- Outer half of an 80 mm mecanum wheel for an indoor car.
- Datum: wheel axis and middle plane; z outward.
- Nine steel pins, 2 x 42 mm, lie 40 degrees apart. Their middles are on the middle plane at radius 32.75. They rise at 45 degrees, leaning clockwise as seen from outside.
- Rollers on the pins: 36.4 mm long, 14.5 mm thick, with 0.3 mm of play at each end.
- Inner half: meets this one at z 0 and already grips the pins. It has a central 10 mm hexagon, 2 mm proud, and three round ends, 7.2 mm across and 0.9 mm proud, at radius 15.5. A 2 mm screw comes through each. Each end stands at the same angle round the axis as the middle of a pin and a corner of the hexagon.
- Spoked centre: 42.7 mm across, pulled against this part at z 2 by those screws.
- Load: 2.7 N on one roller, 2.8 N along its pin.
- 20,000 a year.

Nine slanted pin ends must be caught at once, without making slanted holes. Each pin therefore gets a slot open toward the other half, with an 18 degree funnel. The plate drops straight over all nine pins, and the ABS mould needs no slides. The slots are 2.2 mm wide with 0.3 mm of end play, because the inner half already sets the pins.

Behind each roller's end stands a round lobe, which holds the pin and gives the roller a square face to bear on. The lobes stay about half a millimetre inside the 40 mm rolling radius, so only rollers touch a hard floor. Thin webs pass over the rollers from lobe to lobe, and small pockets core the lobes out.

A drum with a wall of about 2 mm takes the spoked centre. Its floor has a hexagonal opening that guides the halves together. Three radial slots, 7.3 mm wide, fit the round ends and fix the angle between the halves, yet allow for small errors in radius.

The model, in FreeCAD:

```python
"""Left-hand outer plate."""

import math
import FreeCAD as App
import Part
from FreeCAD import Vector

TAP_CLEAR = 2.4
WHEEL_R = 40
WHEEL_HALF = 18  # half the width over the plates
ROLLERS = 9
ROLLER_ANGLE = 45
ROLLER_R = 7.25
ROLLER_CIRCLE = WHEEL_R - ROLLER_R
CORE_HALF = 18.2  # from tyre to tyre the axle dips by 0.03
PIN_L, PIN_BORE, PIN_END_PLAY = 42, 2.2, 0.3  # the pin's length strays by 0.1
FUNNEL_Z, FUNNEL_ANGLE = 12.9, 18  # lead-in of the pins' slots
ROLLER_PLAY = 0.3  # at each end
PLATE_WALL, CORNER_R, ROOT_R = 2, 1, 0.7
FLANGE_Z = 16.3  # underside of the flat in each pleat
PLEAT_FOOT_Z = 6.5
PLEAT_SLOPE = 24  # of the facet that passes over a roller
PLEAT_START_Y = 5.5
WEB_BLEND, WEB_ROUND = 12, 1.3  # radii of a web's crest and of its edge
NOTCH_X, NOTCH_Y, NOTCH_R = 33, 7, 42  # the shallow notch between two lobes: its deepest point, and its radius
LOBE_ANGLE, LOBE_CIRCLE, LOBE_R, LOBE_TOP = 23.5, 33.8, 5.4, 18.5  # the round head behind a roller's end
NECK_R, NECK_TOP, LOBE_DRAFT = 3.4, 17.7, 3  # where a lobe runs into the rim
LOBE_CORE, LOBE_CORE_TOP = (3.4, 2.2, 0.9, 31.3, 1.6), 15.6  # length, width, radius and place of the pocket that cores a lobe out
HOLLOW_R, HOLLOW_Z = 32.5, 12.5  # the face falls to this between the lobes
DRUM_R = 23.3
MOUTH_R = 21.5  # opening for the centre, and the inner plate's dish
MOUTH_ROUND = 1.2
WHEEL_SCREWS, WHEEL_SCREW_R = 3, 15.5
WELL_R = 3.6
REGISTER_H, REGISTER_PLAY = 0.9, 0.1  # the wells' ends stand in radial slots, and clock the plates to 0.2 degrees
SPIGOT_AF = 10  # hexagon that guides the two plates together
DRAFT = 1

Z_AXIS = Vector(0, 0, 1)


def tan(degrees):
    return math.tan(math.radians(degrees))


def turned(x, y, degrees):
    c, s = math.cos(math.radians(degrees)), math.sin(math.radians(degrees))
    return x * c - y * s, x * s + y * c


def all_round(shape, count=ROLLERS):
    """Copies of a shape, evenly spaced about z."""
    return [shape.rotated(Vector(0, 0, 0), Z_AXIS, k * 360 / count) for k in range(count)]


def across_x(face, x):
    """A face drawn in x, y, stood up at that x: its x runs along y, and its y along z."""
    face.Placement = App.Placement(Vector(x, 0, 0), App.Rotation(Vector(1, 1, 1), 120))
    return face


def rounded_polygon(*corners):
    """The face inside corners (x, y), of which those with a third number are rounded by that radius."""
    points = [Vector(corner[0], corner[1], 0) for corner in corners]
    rounds = []
    for k, (_, _, *radius) in enumerate(corners):
        p = points[k]
        if radius:
            r = radius[0]
            a = (points[k - 1] - p).normalize()
            b = (points[(k + 1) % len(points)] - p).normalize()
            half = a.getAngle(b) / 2
            inward = (a + b).normalize()
            rounds.append((p + a * (r / math.tan(half)), p + inward * (r / math.sin(half) - r), p + b * (r / math.tan(half))))
        else:
            rounds.append((p, None, p))
    edges = []
    for before, (start, middle, end) in zip(rounds[-1:] + rounds, rounds):
        edges.append(Part.LineSegment(before[2], start).toShape())
        if middle is not None:
            edges.append(Part.Arc(start, middle, end).toShape())
    return Part.Face(Part.Wire(edges))


def turned_body(*profile):
    """A body turned about z from corners (r, z) or (r, z, corner radius)."""
    face = rounded_polygon(*profile)
    face.Placement = App.Placement(Vector(0, 0, 0), App.Rotation(Vector(1, 0, 0), 90))
    return face.revolve(Vector(0, 0, 0), Z_AXIS, 360)


def hexagon(across, z0, z1, draft):
    """A hexagon bar of that width across flats at z0, which narrows toward z1 by the draft."""
    wires = []
    for z in (z0, z1):
        r = (across / 2 - abs(z - z0) * tan(draft)) / math.cos(math.radians(30))
        points = [Vector(*turned(r, 0, 60 * k), z) for k in range(6)]
        wires.append(Part.makePolygon(points + points[:1]))
    return Part.makeLoft(wires, True, True)


def drafted(w, h, radius, x, y, z0, z1, draft=DRAFT):
    """A prism from z0 to z1 on a rounded rectangle about x, y, that narrows by the draft."""
    wires = []
    for z in (z0, z1):
        grow = -abs(z - z0) * tan(draft)
        u, v, r = w / 2 + grow, h / 2 + grow, radius + grow
        face = rounded_polygon((x + u, y + v, r), (x + u, y - v, r), (x - u, y - v, r), (x - u, y + v, r))
        wires.append(face.OuterWire.translated(Vector(0, 0, z)))
    return Part.makeLoft(wires, True, True)


def pleats(hand, reach):
    """The room over each roller: a slope, a flat, and a facet square to the roller, on which its end bears."""
    face = (CORE_HALF + ROLLER_PLAY) / math.sin(math.radians(ROLLER_ANGLE))
    foot = PLEAT_FOOT_Z - 1
    ridge = [(PLEAT_START_Y - (FLANGE_Z - foot) / tan(PLEAT_SLOPE), foot), (PLEAT_START_Y, FLANGE_Z, WEB_BLEND / 2), (face - FLANGE_Z, FLANGE_Z, CORNER_R), (face - foot, foot)]
    profile = across_x(rounded_polygon(*[(hand * y, *rest) for y, *rest in ridge]), 10)
    first, *others = all_round(profile.extrude(Vector(reach - 10, 0, 0)))
    return first.multiFuse(others).removeSplitter()


def web(hand):
    """The sheet that rises from one lobe over a roller to the next lobe, with a rounded edge; the pleats hollow it."""
    start, end = -2 * LOBE_R, LOBE_CIRCLE * math.sin(math.radians(LOBE_ANGLE))
    crest = PLEAT_START_Y - (WHEEL_HALF - FLANGE_Z) * tan(PLEAT_SLOPE / 2)
    wave = [(start, 0), (end, 0), (end, WHEEL_HALF), (crest, WHEEL_HALF, WEB_BLEND), (start, WHEEL_HALF - (crest - start) * tan(PLEAT_SLOPE))]
    profile = across_x(rounded_polygon(*[(hand * y, *rest) for y, *rest in wave]), 10)
    sheet = profile.extrude(Vector(NOTCH_X + NOTCH_R - 10, 0, 0))
    sheet = sheet.cut(Part.makeCone(NOTCH_R - (WHEEL_HALF + 2) * tan(LOBE_DRAFT), NOTCH_R, WHEEL_HALF + 2, Vector(NOTCH_X + NOTCH_R, hand * NOTCH_Y, -1)))
    rim = [e for f in sheet.Faces if isinstance(f.Surface, Part.Cone) for e in f.Edges]
    sheet = sheet.makeFillet(WEB_ROUND, [e for e in rim if e.CenterOfMass.z > PLEAT_FOOT_Z and start + 1 < hand * e.CenterOfMass.y < end - 1])
    # it ends in the middle of each lobe
    sides = [turned(2 * WHEEL_R, 0, hand * angle) for angle in (LOBE_ANGLE, LOBE_ANGLE - 360 / ROLLERS)]
    wedge = rounded_polygon((0, 0), *sides).extrude(Vector(0, 0, WHEEL_HALF + 2))
    return sheet.common(wedge.translated(Vector(0, 0, -1)))


def lobe_section(radius, top):
    """Half the section of a lobe: a round back on a flank with draft."""
    centre = Vector(0, top - radius, 0)
    middle = centre + Vector(*turned(radius, 0, (90 + LOBE_DRAFT) / 2), 0)
    flank = centre + Vector(*turned(radius, 0, LOBE_DRAFT), 0)
    crown = Vector(0, top, 0)
    back = Part.Arc(crown, middle, flank).toShape()
    rest = Part.makePolygon([flank, Vector(flank.x + flank.y * tan(LOBE_DRAFT), 0, 0), Vector(0, 0, 0), crown])
    return Part.Face(Part.Wire([back] + rest.Edges))


def lobe():
    """A plump petal along x: it swells from the rim to a round head, which holds a pin's end."""
    neck = across_x(lobe_section(NECK_R, NECK_TOP), MOUTH_R)
    head = across_x(lobe_section(LOBE_R, LOBE_TOP), LOBE_CIRCLE)
    half = Part.makeLoft([neck.OuterWire, head.OuterWire], True, True)
    petal = half.fuse(half.mirror(Vector(0, 0, 0), Vector(0, 1, 0))).removeSplitter()
    return petal.fuse(head.revolve(Vector(LOBE_CIRCLE, 0, 0), Vector(0, 0, -1), 180)).removeSplitter()


def pin_pocket(hand):
    """The seat of a pin's end, open toward the other plate through a funnel. It leaves the pin play."""
    r, tip, width = PIN_BORE / 2, PIN_L / 2 + PIN_END_PLAY, PIN_BORE
    seat = [turned(s, t, ROLLER_ANGLE) for s, t in ((CORE_HALF - 2, r), (tip, r), (tip, -r))]
    near, far, mouth = seat[0][0], seat[2][0], PLEAT_FOOT_Z + 2
    profile = rounded_polygon(*[(hand * y, z) for y, z in [*seat, (far, mouth), (near, mouth)]])
    room = across_x(profile, ROLLER_CIRCLE - width / 2).extrude(Vector(width, 0, 0))
    funnel = drafted(width - 0.1, far - near - 1.1, 0.3, ROLLER_CIRCLE, hand * (far + near + 1) / 2, FUNNEL_Z, mouth, -FUNNEL_ANGLE)
    return room.fuse(funnel).removeSplitter()


def roller_room(hand, reach=45):
    """All that a plate leaves free for rollers and pins, and the hollows of its lobes."""
    *core, aside = LOBE_CORE
    hollow = drafted(*core, hand * aside, PLEAT_FOOT_Z + 2, LOBE_CORE_TOP).rotated(Vector(0, 0, 0), Z_AXIS, hand * LOBE_ANGLE)
    room = pleats(hand, reach).multiFuse(all_round(pin_pocket(hand))).removeSplitter()
    return room.multiFuse(all_round(hollow)).removeSplitter()


def lobed_ring(hand):
    """The wavy flange with its nine lobes, which both plates of a wheel have."""
    ring = turned_body((0, 0), (HOLLOW_R, 0), (HOLLOW_R, HOLLOW_Z), (DRUM_R + 0.5, WHEEL_HALF), (0, WHEEL_HALF))
    ring = ring.multiFuse(all_round(web(hand))).removeSplitter()
    petal = lobe().rotated(Vector(0, 0, 0), Z_AXIS, hand * LOBE_ANGLE)
    ring = ring.multiFuse(all_round(petal)).removeSplitter()
    ring = ring.cut(roller_room(hand))
    ring = ring.cut(Part.makeCylinder(WHEEL_R + 10, PLEAT_FOOT_Z + 1, Vector(0, 0, -1)))
    ring = ring.cut(Part.makeCylinder(DRUM_R - 0.5, 3 * WHEEL_HALF, Vector(0, 0, -WHEEL_HALF)))
    return ring.removeSplitter()


def drum_outside():
    """The drum's outer line, from the wheel's middle up to the plate's face."""
    return [(DRUM_R, 0), (DRUM_R + FLANGE_Z * tan(DRAFT), FLANGE_Z + 0.4), (DRUM_R, WHEEL_HALF)]


def flange_root(plate):
    """The wavy edge along which the flange meets the drum."""
    beside = Part.Vertex(DRUM_R + 1, 0, PLEAT_FOOT_Z / 2)
    drum = min(plate.Faces, key=lambda face: face.distToShape(beside)[0])
    return [edge for edge in drum.Edges if edge.BoundBox.ZMin > PLEAT_FOOT_Z]


def register_slot():
    """The radial slot for the end of a well."""
    r, near, far = WELL_R + REGISTER_PLAY / 2, WHEEL_SCREW_R - 0.4, WHEEL_SCREW_R + 0.4
    edges = [
        Part.LineSegment(Vector(near, -r, 0), Vector(far, -r, 0)),
        Part.Arc(Vector(far, -r, 0), Vector(far + r, 0, 0), Vector(far, r, 0)),
        Part.LineSegment(Vector(far, r, 0), Vector(near, r, 0)),
        Part.Arc(Vector(near, r, 0), Vector(near - r, 0, 0), Vector(near, -r, 0)),
    ]
    return Part.Face(Part.Wire([e.toShape() for e in edges])).extrude(Vector(0, 0, REGISTER_H))


hand = -1

plate = turned_body((0, 0), *drum_outside(), (MOUTH_R, WHEEL_HALF, MOUTH_ROUND), (MOUTH_R - 0.25, PLATE_WALL, CORNER_R), (0, PLATE_WALL))
plate = plate.fuse(lobed_ring(hand)).removeSplitter()
plate = plate.makeFillet(ROOT_R, flange_root(plate))
plate = plate.cut(hexagon(SPIGOT_AF + 0.5, 0, PLATE_WALL, DRAFT))
for slot in all_round(register_slot(), WHEEL_SCREWS):
    plate = plate.cut(slot)
for hole in all_round(Part.makeCylinder(TAP_CLEAR / 2, PLATE_WALL, Vector(WHEEL_SCREW_R, 0, 0)), WHEEL_SCREWS):
    plate = plate.cut(hole)

result = plate
Part.show(result)
```
